An M6 bolt passes square through a thin aluminium arm tube, 60 mm outside and 57 mm inside, at two places on each drone arm. Please design the insert that backs the tube wall there and helps to keep it round. The same insert must suit both places.

At the first, the bolt is 25 mm from the tube's open end, and a plastic cable guide of 52.2 mm diameter slides into the insert. At the second, the bolt is 50 mm from the other end, where a plug reaches 12 mm in. If the tube's bond to its housing fails, the bolt must hold 830 N across the tube. Drawn tube varies by up to 0.15 mm. We use 400 a year, outdoors.

The space is a ring between the 57 mm bore and the 52.2 mm guide. I make it 56.6 mm outside, which leaves 0.4 mm on the diameter for adhesive and the tube's variation, and 52.6 mm inside, so the guide still enters. That gives a 2 mm wall.

With the tube's own 1.5 mm, the bolt now bears on 3.5 mm each side. At 830 N over two walls that is 20 MPa, against 46 MPa on the tube alone.

It is 40 mm long, so it stops 5 mm short of the nearer tube end and clears the plug at the other. The outer edges have 0.5 mm chamfers, so they don't scrape off the adhesive on the way in. It is turned from 6061-T6 tube, and a 6.6 mm hole is drilled across the middle in a jig.

CAD program (build123d, mm):

```python
"""Anti-crush sleeve."""

from build123d import *

TUBE_GLUE = 0.4  # play for adhesive in the drawn tube, on the diameter; the tube is within 0.15 of its size
LEAD_IN = 0.5
CLEAR = {3: 3.4, 4: 4.5, 5: 5.5, 6: 6.6, 8: 9, 10: 10.2}
TUBE_D, TUBE_WALL = 60, 1.5
SLEEVE_L, SLEEVE_WALL = 40, 2
SLEEVE_D = TUBE_D - 2 * TUBE_WALL - TUBE_GLUE

with BuildPart() as sleeve:
    Cylinder(SLEEVE_D / 2, SLEEVE_L)
    chamfer(sleeve.edges().filter_by(GeomType.CIRCLE), LEAD_IN)
    Cylinder(SLEEVE_D / 2 - SLEEVE_WALL, SLEEVE_L, mode=Mode.SUBTRACT)
    Cylinder(CLEAR[6] / 2, TUBE_D, rotation=(90, 0, 0), mode=Mode.SUBTRACT)

result = sleeve.part
```
